A drone's 20 litre spray tank, blow-moulded in HDPE with a 2.5 mm wall, needs a threaded outlet under its sump so that the outlet valve can be unscrewed for cleaning. The sump's underside is the datum: it is flat over 68 mm and has a 40 mm hole in its middle; the valve has an M42 × 2 male thread that ends 1 mm below the datum, and a 50 mm flange that presses a gasket of 42 × 49 mm upward. A 3 g landing puts about 20 N of liquid pressure on the valve, pesticides wet everything, and the need is 20,000 a year.

A 2.5 mm blown wall is too thin and uneven for a thread, so the thread goes in a separate ring that is welded on. Only HDPE welds soundly to an HDPE tank, and it withstands the same liquids.

The ring is 50 mm across, like the valve's flange, and stays well inside the sump's flat. It offers π/4 × (50² - 42²) = 578 mm² for the weld, so 20 N is hardly a load; a rough hand on the valve is the harder test. Its lower face is the gasket's seat.

With 10 mm of height the valve engages about 9 mm of thread, more than four turns, which soft plastic needs.

The ring is moulded with 1° of draft and a small flat for the gate. Its bore is then cut and threaded, which keeps an unscrewing core out of the mould.

CAD program (build123d, mm):

```python
"""Outlet ring. Welded under the sump, at z = 0"""

import math
from functools import cache
from build123d import *

SEAT_DRAFT = 0.6
GATE_FLAT = 0.4
X = Vector(1, 0, 0)
Z = Vector(0, 0, 1)
DRAIN_D = 50
DRAIN_THREAD = 42
DRAIN_PITCH = 2
DRAIN_RING = 10
CUT = Mode.SUBTRACT


def tan(degrees):
    return math.tan(math.radians(degrees))


def boss(places, d, start, end, draft=0, plane=Plane.XY, mode=Mode.ADD):
    """Round bosses or holes, d across at their start."""
    height = abs(end - start)
    one = Solid.make_cone(d / 2, d / 2 - height * tan(draft), height) if draft else Solid.make_cylinder(d / 2, height)
    add([plane.location * Pos(x, y, start) * Rot(180 * (end < start), 0, 0) * one for x, y in places], mode=mode)


def trim(point, outward):
    """Cuts off what lies beyond a plane."""
    split(bisect_by=Plane(point, z_dir=outward), keep=Keep.BOTTOM)


def gate_flat(gate, outward, *pulls):
    """The small flat on which a runner is cut off flush"""
    for pull in pulls:
        trim(gate, outward + pull * tan(SEAT_DRAFT))


CENTRE = [(0, 0)]


@cache
def outlet_ring_moulding():
    with BuildPart() as part:
        boss(CENTRE, DRAIN_D, 0, -DRAIN_RING, 1)
        boss(CENTRE, DRAIN_THREAD - DRAIN_PITCH - 0.3, 0, -DRAIN_RING, 1, mode=CUT)
        gate_flat((DRAIN_D / 2 - GATE_FLAT, 0, 0), X, -Z)
    return part.part


with BuildPart() as part:
    add(outlet_ring_moulding())
    boss(CENTRE, DRAIN_THREAD, 0, -DRAIN_RING, mode=CUT)

result = part.part
```
